A drone's wing has ABS skins 0.95 thick that grow in the sun more than the spars inside. Between the spars they would buckle, so a lengthwise support is needed near the middle of that bay. In mm: x outboard from the aircraft's centre, y aft from the trailing edge, z up from the chord plane.

- Spars 3 thick stand at y -121.5 and -52.3. Leave no strip of skin wider than 33.
- End ribs have faces at x 121 and 347. The skins are about 19.5 apart inside.
- A rib 3 thick at x 235 crosses, slotted from below up to z 5.
- A 4 mm power lead at z 7 slants aft from y -98 at x 260 to y -85.5 at x 320, and runs straight on outboard from there.
- Skins reach 70 °C; flight loads reach 2.5 g.
- Light, as it lies in both wings: 400 a year.

The open bay between the spars is 66 mm wide. A web at y -87 splits it into two strips of about 32 mm, and since buckling stress falls with the square of the width, that raises it fourfold. The web must hold both skins, so it fills the full depth between them and is bonded to each.

Plywood 1.5 mm thick is enough for that, grows far less than ABS and is cut by laser in one pass. A slot 3.2 mm wide from above, down to z 4.9, half-laps it with the rib at x 235.

Five windows take out weight. They leave about 4.5 mm of wood along each skin and posts 9 mm wide between them. At the outboard end the power lead lies in the web's own line. There a slot 7 mm high runs in 56 mm from the end and forks the web, so both skins stay supported above and below the lead. Being flat, the part fits either wing.

CAD program (OpenSCAD, mm):

```openscad
// Inner middle stringer. Its middle plane is drawn on y = 0 and lies at y -87 in the wing; x and z are the wing's.

$fn = 96;

GLUE = 0.1;  // bond lines; the second lies on the free side of a formed sheet
FORMED_GLUE = 0.13;
PLY = 3;  // plywood of frames, ribs and spars
ROOT_X = 108;
TIP_X = 1020;
ROOT_CHORD = 244;
TIP_CHORD = 161;
WING_FOIL = [0.12, 0.04, 1.15];  // NACA 4412: thickness, camber, half the trailing edge
SKIN = 0.95;  // formed ABS
BOOM_X = 360;
CORE = SKIN + FORMED_GLUE;
BOOM_RIB = 26;
ROOT_RIB = 13;
RIB_X = 235;
LAP_Z = 5;
STRINGER = 1.5;
STRINGER_Y = -87;
STRINGER_FLANGE = 4.5;  // what its windows leave
STRINGER_POST = 9;
STRINGER_PITCH = 36;
STRINGER_FORK = [56, 7];  // the way for leads at the boom rib

x0 = ROOT_X + ROOT_RIB + GLUE;
x1 = BOOM_X - BOOM_RIB / 2 - GLUE;
fork = STRINGER_FORK[0];
opening = STRINGER_FORK[1];
posts = [x0, RIB_X, x1 - fork];

function about(middle, width) = [middle - width / 2, middle + width / 2];

function foil_at(s, side, chord, foil) =
    let (
        thick = foil[0],
        camber = foil[1],
        edge = foil[2],
        half = 5 * thick * (0.2969 * sqrt(s) - 0.126 * s - 0.3516 * pow(s, 2) + 0.2843 * pow(s, 3) - 0.1036 * pow(s, 4)),
        line = camber * (1 - pow((s - 0.4) / (s < 0.4 ? 0.4 : 0.6), 2))
    )
    [s * chord, chord * line + side * (chord * half + edge * s)];

// A point of a NACA four-digit section as [distance behind the nose, height]; side 1 is the upper face.
function foil_point(share, side, chord, foil, inset = 0) =
    let (
        p = foil_at(share, side, chord, foil),
        d = foil_at(share + 1e-7, side, chord, foil) - p
    )
    p + inset * side * [d[1], -d[0]] / norm(d);

function wing_chord(x) = ROOT_CHORD + (TIP_CHORD - ROOT_CHORD) * (x - ROOT_X) / (TIP_X - ROOT_X);

function wing_height(x, y, side, inset = 0) =
    foil_point(1 + y / wing_chord(x), side, wing_chord(x), WING_FOIL, inset)[1];

function wing_camber(x, y) = (wing_height(x, y, 1) + wing_height(x, y, -1)) / 2;

function web_heights(x, y, thick) =
    [for (side = [-1, 1]) side * min([for (face = about(y, thick)) side * wing_height(x, face, side, CORE)])];

module seat_outline(x, z, length, height) {
    reach = max(0, length - height) / 2;
    translate([x, z])
        hull()
            for (side = [-1, 1])
                translate([side * reach, 0])
                    circle(d = height);
}

module web_outline() {
    stations = [for (k = [0:5]) x0 + (x1 - x0) * k / 5];
    lap = PLY + 2 * GLUE;
    difference() {
        polygon(concat(
            [for (k = [0:5]) [stations[k], web_heights(stations[k], STRINGER_Y, STRINGER)[0]]],
            [for (k = [5:-1:0]) [stations[k], web_heights(stations[k], STRINGER_Y, STRINGER)[1]]]
        ));
        translate([RIB_X - lap / 2, LAP_Z - GLUE])
            square([lap, 30 - LAP_Z + GLUE]);
    }
}

module windows(start, end) {
    count = round((end - start) / STRINGER_PITCH);
    pitch = (end - start - STRINGER_POST) / count;
    for (k = [0:count - 1]) {
        x = start + STRINGER_POST / 2 + (k + 0.5) * pitch;
        heights = web_heights(x, STRINGER_Y, STRINGER);
        high = heights[1];
        low = heights[0];
        if (high - low > 3 * STRINGER_FLANGE)
            seat_outline(x, (low + high) / 2, pitch - STRINGER_POST, round(high - low - 2 * STRINGER_FLANGE));
    }
}

rotate([90, 0, 0])
    linear_extrude(height = STRINGER, center = true)
        difference() {
            web_outline();
            seat_outline(x1, round(wing_camber(x1, STRINGER_Y)), 2 * fork, opening);
            for (i = [0:len(posts) - 2])
                windows(posts[i], posts[i + 1]);
        }
```
